Two push-in air fittings for the user's gripper sit on the side of a robot's forearm, and they need something to screw into. The fittings have M5 threads 4 long, 8 mm hexagons, and a barb behind for the inner tube.

Put the origin midway between them, with the fittings at (±10, 0). The forearm is cast aluminium, with a 7 mm hole behind each fitting and M3 threads at (±18, 7) and (0, −6). Its flat pad runs from −27 to 27 sideways and up to 14. Below, a round socket's flange begins at −15.

The tubes are pushed onto the barbs with the fittings already in place, outside the arm, and then fed back in. Pressure is 5 bar; allow for a hose being tugged with 50 N. 1,000 a year, visible, on a white arm.

Because the tubes are joined outside the arm, the fittings need a carrier that comes away with them. A flat plate is enough: laser-cut DC01, tapped in a jig and powder-coated white.

It is 4 thick, which gives the M5 threads five full turns and matches the fittings' 4 mm shank. A thinner sheet would let the shank's end stand out behind, with fewer turns to hold against a tugged hose.

The outline is 46 x 23 with 5 mm corners. It stays on the pad, and its lower edge at −11 is 4 clear of the socket's flange.

Three 3.4 mm holes match the forearm's threads. Two are outside the fittings and one is between and below them, so the plate can't rock when either hose is pulled, and the hexagons stay clear of the screw heads.

The part in CadQuery (millimetres):

```python
"""Air plate. x and y count from the forearm's own origin, so the point midway between the fittings is at (129, 30). The back lies on z = 0."""

import cadquery as cq

CLEAR = {3: 3.4, 4: 4.5, 5: 5.5, 6: 6.6, 8: 9}

PANEL_T = 4
FITTING_PLATE, FITTING_SCREWS, FITTINGS = (106, 152, 19, 42), [(111, 37), (147, 37), (129, 24)], [(119, 30), (139, 30)]


def make_air_plate():
    x0, x1, y0, y1 = FITTING_PLATE
    return (
        cq.Workplane("XY", origin=(x0, y0, 0))
        .box(x1 - x0, y1 - y0, PANEL_T, centered=False)
        .edges("|Z")
        .fillet(5)
        .faces(">Z")
        .workplane(origin=(0, 0, 0))
        .pushPoints(FITTING_SCREWS)
        .hole(CLEAR[3])
        .faces(">Z")
        .workplane(origin=(0, 0, 0))
        .pushPoints(FITTINGS)
        .hole(5)  # M5
    )


result = make_air_plate()
```
